A drone's cargo hook hangs on a universal joint, and this is the joint's first pin. 60 a year.

It joins a fork to a block. The fork's two ears are 7.8 mm thick and 48 mm apart over their outer faces, with 14 mm bores. The block between them is 32 mm wide, also bored 14 mm. The block swings 45° each way in the fork.

A second pin, 9.95 mm thick, crosses at the exact centre, at right angles, in a close 10 mm bore in the block. Both axes must meet there, so your pin has to let it through.

The load of 200 kg pulls with up to 2.94 kN, when the drone climbs at its full lift of 1.5 times the loaded weight. Grease, rain and grit are normal. Nothing may stand out beyond the ears, and the pin must not work loose.

Since the second pin has to pass through the middle anyway, I let it lock this one: a cross hole means that the pin can't leave while the hook is on. It needs no head, clip or groove, and its 48 mm end flush with the ears.

The hole is 10.2 mm, wider than the block's own 10 mm bore, so the second pin bears on the block and not on this one. It leaves only 1.9 mm of steel on each side, but that section sits inside the block, which carries the load past it.

At the ears the pin is whole. Each takes 1.47 kN: 10 MPa in shear and 15 MPa on the bore.

Wear matters more than strength, so it is 420 stainless, turned, hardened and ground to 13.95 mm for 0.05 mm of play. Chamfers of 0.6 mm help it in.

The model, in FreeCAD:

```python
"""Cross pin."""

import FreeCAD as App
import Part
from FreeCAD import Vector

FORK_W = 48
CROSS_PIN_D = 14
CROSS_PIN_HOLE = 10.2
PIN_PLAY = 0.05

CROSS_PIN_R = (CROSS_PIN_D - PIN_PLAY) / 2


def make_cross_pin():
    """The hook's pin passes through it, so that it can't work out."""
    pin = Part.makeCylinder(CROSS_PIN_R, FORK_W, Vector(0, 0, -FORK_W / 2))
    rims = [e for e in pin.Edges if isinstance(e.Curve, Part.Circle)]
    pin = pin.makeChamfer(0.6, rims)
    hole = Part.makeCylinder(CROSS_PIN_HOLE / 2, 2 * CROSS_PIN_D, Vector(-CROSS_PIN_D, 0, 0), Vector(1, 0, 0))
    return pin.cut(hole)


result = make_cross_pin()
Part.show(result)
```
